Spare electrical leads, 8 mm thick, are stowed in loops up to 230 mm tall under a 120 mm round housing on a seabed camera frame; this piece is one half of the open container that holds them, its long wall and half its floor. It hangs on two M6 cross bolts 385 mm apart, against the side of saddles that reach 64 mm from the centreline, with the housing's axis 94 mm below the bolts, and is welded to 3 mm end frames centred 220 mm to each side of the bolts' midpoint. A moving camera allows nothing more than 235 mm from that midpoint. The whole container takes 3 kg of lead at 2 g in sea water, and water must flow through freely; four pieces are needed a year.

Wall and floor come from one 3 mm sheet of 316, laser-cut and bent once, so no long seam has to be welded. Two such pieces face each other to form the container.

The housing's underside lies 94 + 60 = 154 mm below the bolts. The floor's inner face lies 395 mm below them, which leaves 241 mm for the loops. At 444 mm long, the piece just covers both end frames.

Windows of 36 mm at a 40 mm pitch, eleven by nine in the wall and one row in the floor, leave 4 mm bars. Half the lead at 2 g is 29 N. Even at the floor's free edge, 60 mm from the wall, it causes only about 25 MPa in the wall's twelve upright bars.

Two 24 mm wide tabs rise 20 mm from the top edge to the bolts. The sheet is too large to tumble, so its edges are brushed, or they would chafe the leads.

The part in build123d (millimetres):

```python
"""Basket side.  Its top edge is z = 0, its outer face y = 0."""

from build123d import *

CLEAR = {3: 3.4, 4: 4.5, 5: 5.5, 6: 6.6, 8: 9}
HEIGHT = 680
TUBE = 40
TOP_Z = HEIGHT - TUBE / 2
SADDLE_X = (45, -340)
MESH_X, MESH_TOP, MESH_T, MESH_PITCH, MESH_WIRE, MESH_COLUMNS, MESH_ROWS = -147.5, 640, 3, 40, 4, 11, 9
MESH_L, MESH_MARGIN, MESH_FLOOR, MESH_TAB = MESH_COLUMNS * MESH_PITCH + MESH_WIRE, 18, 62, 24
MESH_DROP = MESH_ROWS * MESH_PITCH + MESH_MARGIN


def bent_section(plane, corners, t, r=None):
    """Section of a bent sheet, from the corners of its outer face, which turns left; the inner radius is r, or one thickness."""
    r = r or t
    points = [Vector(*c) for c in corners]
    lefts = [Vector(0, 0, 1).cross(b - a).normalized() * t for a, b in zip(points, points[1:])]
    inner = [points[0] + lefts[0], *(p + a + b for p, a, b in zip(points[1:-1], lefts, lefts[1:])), points[-1] + lefts[-1]]
    with BuildSketch(plane) as section:
        Polygon(*points, *inner[::-1], align=None)
        for bends, radius in ((points[1:-1], r + t), (inner[1:-1], r)):
            fillet([v for v in section.vertices() if any((Vector(v) - p).length < 1e-3 for p in bends)], radius)
    return section.sketch


cell, rise = MESH_PITCH - MESH_WIRE, TOP_Z - MESH_TOP
with BuildPart() as side:
    extrude(bent_section(Plane.YZ, [(0, 0), (0, -MESH_DROP), (MESH_FLOOR, -MESH_DROP)], MESH_T), MESH_L / 2, both=True)
    with BuildSketch(Plane.XZ):
        with Locations(*[(x - MESH_X, rise) for x in SADDLE_X]):
            Rectangle(MESH_TAB, rise, align=(Align.CENTER, Align.MAX))
            Circle(MESH_TAB / 2)
            Circle(CLEAR[6] / 2, mode=Mode.SUBTRACT)
    extrude(amount=-MESH_T)
    with BuildSketch(Plane.XZ):
        with Locations((0, -(MESH_ROWS * MESH_PITCH + MESH_WIRE) / 2)):
            with GridLocations(MESH_PITCH, MESH_PITCH, MESH_COLUMNS, MESH_ROWS):
                Rectangle(cell, cell)
    extrude(amount=-MESH_T, mode=Mode.SUBTRACT)
    with BuildSketch(Plane.XY.offset(-MESH_DROP)):
        with Locations((0, MESH_FLOOR - MESH_WIRE - cell / 2)):
            with GridLocations(MESH_PITCH, 0, MESH_COLUMNS, 1):
                Rectangle(cell, cell)
    extrude(amount=MESH_T, mode=Mode.SUBTRACT)

result = side.part
```
